Where the links of a rock breaker arm hinge on 99.9 mm pins, their steel faces would rub sideways. This part is the replaceable face between them, fixed to the inner link. Every hinge end offers a 120 mm bore, of which the outer 5 mm is free ahead of a dust seal. The gap to the neighbouring plate is tightest under the swing post, 3 mm, and there one of these parts bears about 40 kN of arm and rock while the post turns slowly. Links are slid into their forks with the parts already in place. It is greased and outdoors. Eight go into a machine, 480 a year.

Bronze on steel runs well at this slow speed, so I turn the washer on the end of a cast phosphor bronze tube, part it off and finish its running face.

A spigot of 120.09 mm, 5 mm long, presses into the bore's mouth and holds the washer to the inner link. It keeps within the free depth and shuts in the dust seal. The flange is 3 mm thick, which fits the tightest gap, and 148 mm wide.

The bore is 101 mm. It clears the pin, so the washer takes thrust only and never acts as a narrow radial bearing.

The outer edge is bevelled, 4 mm wide and 2 mm deep, to lead the link into its fork without catching. That leaves a flat ring from 103 to 140 mm, about 7,060 mm², and 40 kN makes 5.7 MPa, light for greased bronze.

The model, in build123d:

```python
"""Thrust washer."""

from functools import cache
from build123d import *

PIN = 100
PRESS = 0.09
LEAD = 1
BUSH_D = 120
WASHER_D = 148
WASHER_T = 3
WASHER_SPIGOT = 5


def half_section(points):
    """The section of a round piece, from (radius, z) points."""
    return Face(Wire.make_polygon([(r, 0, z) for r, z in points]))


@cache
def make_thrust_washer():
    """Its spigot is pressed into the mouth of a bush seat; its bevel leads it into the fork."""
    r, spigot, b = WASHER_D / 2, (BUSH_D + PRESS) / 2, PIN / 2 + 0.5
    with BuildPart() as part:
        revolve(half_section([(b, -WASHER_SPIGOT), (spigot - 0.5, -WASHER_SPIGOT), (spigot, 0.5 - WASHER_SPIGOT), (spigot, 0), (r, 0), (r, 1), (r - 4, WASHER_T), (b + LEAD, WASHER_T), (b, WASHER_T - LEAD)]), Axis.Z)
    return part.part


result = make_thrust_washer()
```
